Wing and tail panels of a survey drone lock by themselves when pushed home: a 5.9 mm pin enters through a 10.6 mm hole in a rib, which also takes the pin's collar, and pushes a sprung slide aside, which then snaps into the pin's groove. This housing guides the slide behind the rib. With the pin's axis as datum, the slide, of bare aluminium 6061-T6, is 4 mm thick and 11 mm wide from 4.6 mm below to 7 mm above, with a 5 mm wide stem that goes on up to the skin as a release button. It must move down 1.7 mm and no further. Its spring, 3.6 mm across and 7.9 mm long when fitted, stands under it and pushes with 4 to 9 N. Two M3 screws come through the rib, 21 mm apart, level with the pin. In the thinnest panel 15 mm is free below the axis. A sideways jolt pulls the pin outward with about 45 N. 600 a year.

The slide needs a smooth, accurate track that doesn't swell or wear, so I mill the housing from aluminium 6061-T6 bar in two set-ups. The slide is of the same bare metal, and the two would gall if they ran dry, so the track must be greased before the slide goes in.

The track is a 4.2 mm deep channel, open toward the rib, which serves as its lid. It needs no cover, and an outward pull on the pin presses the slide against the rib, whose hole its corners overlap, not against the housing. Play is 0.1 mm on each side.

One outline does all the guiding. The channel is 11.2 mm wide for the slide and 5.2 mm for stem and spring, and the shoulders between are the stops: at 7 mm above the axis and 6.3 mm below, which gives the 1.7 mm of travel. Inside corners of about 1.1 mm allow a 2 mm cutter.

The block is 28 x 23 x 7 mm. It ends 14 mm below the axis, leaving 1.5 mm under the spring. A 6.5 mm hole lets the pin's tip pass, and the screws have threads in the block itself.

CAD program (OpenSCAD, mm):

```openscad
// Latch housing.

$fn = 96;
eps = 0.01;

HOUSING = [28, 23, 7];
HOUSING_LOW = -14;
HOUSING_SCREWS = 21;
SLIDE = [11, 4];
SLIDE_LOW = -4.6;
SLIDE_TOP = 7;
STEM = [5, 17];
SLIDE_TRAVEL = 1.7;
SLIDE_PLAY = 0.1;
PIN_HOLE = 6.5;
SPRING = [3.6, 0.5, 7.9, 9.6];  // diameter, wire, fitted and free length

SPRING_SEAT = SLIDE_LOW - SPRING[2];

// Centred on x, from y0 to y1.
module rounded_rectangle(width, y0, y1, radius) {
    offset(r = radius)
        offset(delta = -radius)
            translate([-width / 2, y0])
                square([width, y1 - y0]);
}

// Fills the inner corner at the origin, between +x and +y.
module corner_fillet(radius) {
    difference() {
        translate([-eps, -eps])
            square(radius + eps);
        translate([radius, radius])
            circle(radius);
    }
}

module latch_channel() {
    wide = SLIDE[0] / 2 + SLIDE_PLAY;
    narrow = STEM[0] / 2 + SLIDE_PLAY;
    low = SLIDE_LOW - SLIDE_TRAVEL;

    rounded_rectangle(2 * wide, low, SLIDE_TOP, 1.1);
    rounded_rectangle(2 * narrow, SPRING_SEAT, SLIDE_TOP + 6, 1.1);
    for (side = [0, 1])
        mirror([side, 0])
            translate([narrow, SLIDE_TOP])
                corner_fillet(1.2);
}

difference() {
    linear_extrude(HOUSING[2])
        rounded_rectangle(HOUSING[0], HOUSING_LOW, HOUSING_LOW + HOUSING[1], 3);

    translate([0, 0, -eps])
        linear_extrude(SLIDE[1] + 2 * SLIDE_PLAY + eps)
            latch_channel();

    translate([0, 0, -eps])
        cylinder(h = HOUSING[2] + 2 * eps, d = PIN_HOLE);

    for (x = [-HOUSING_SCREWS / 2, HOUSING_SCREWS / 2])
        translate([x, 0, -eps])
            cylinder(h = HOUSING[2] + 2 * eps, r = 1.5);
}
```
